The mast of a reception robot is a 50 × 50 × 2 mm steel tube, welded at its lower end to the part wanted here, which is then bolted to a deck.

What it has to do:
- Stand on a flat 6 mm steel deck with four M6 threads on an 80 mm square, centred under the tube.
- Take 95 N m tilting the mast forward, when a visitor leans on the monitor.
- Leave room for the weld round the tube and for 10 mm cap-screw heads.
- Leave the tube open below, so that it is not sealed while it is welded and coated.
- Stay within 60 mm of the tube's axis to front, rear and sides; cables rise beside it.

Indoor use, 1,000 robots a year with one each.

A flat square of S235, cut by laser and powder coated with the welded frame, is enough.

It measures 104 × 104 × 6 with 10 mm corners. When the mast tilts, the plate turns about its front edge, 92 mm from the rear screws. Each of those pulls with 95 / 0.092 / 2 = 516 N, which is light for an M6.

The plate bends most along the tube's front face, 27 mm inside the front edge, where the deck pushes back with as much as both screws pull: 1,033 N × 27 mm on 104 × 6 mm gives 45 MPa. Along the rear face, 15 mm inside the screw line, it is 25 MPa. S235 yields at 235 MPa.

The screws stand 15 mm outside the tube's faces, which leaves 10 mm between face and screw head for the weld. Their holes are 6.6 mm, so the mast can be set square before tightening. A 30 mm hole in the middle keeps the tube open.

The part in CadQuery (millimetres):

```python
"""Mast foot. The front is -y, the tube's axis stands at x = 0, y = -18, and the deck's top is z = 0."""

import cadquery as cq

SIDES = (1, -1)
CLEAR = {3: 3.4, 4: 4.5, 5: 5.5, 6: 6.6, 8: 9}  # clearance holes by screw


def pairs(*points):
    """Each point and its twin across x = 0."""
    return [(side * x, *rest) for x, *rest in points for side in SIDES]


def square(x, y, across, along):
    return pairs((across / 2, y - along / 2), (across / 2, y + along / 2)) if not x else [(x + u, v) for u, v in square(0, y, across, along)]


MAST_Y = -18
FRAME_T = 6
FOOT_W = 104
FOOT_BOLTS = square(0, MAST_Y, 80, 80)

foot = (
    cq.Workplane("XY")
    .moveTo(0, MAST_Y)
    .rect(FOOT_W, FOOT_W)
    .extrude(FRAME_T)
    .edges("|Z")
    .fillet(10)
    .faces(">Z")
    .workplane(origin=(0, 0, FRAME_T))
    .pushPoints(FOOT_BOLTS)
    .hole(CLEAR[6])
    .pushPoints([(0, MAST_Y)])
    .hole(30)
)

result = foot
```
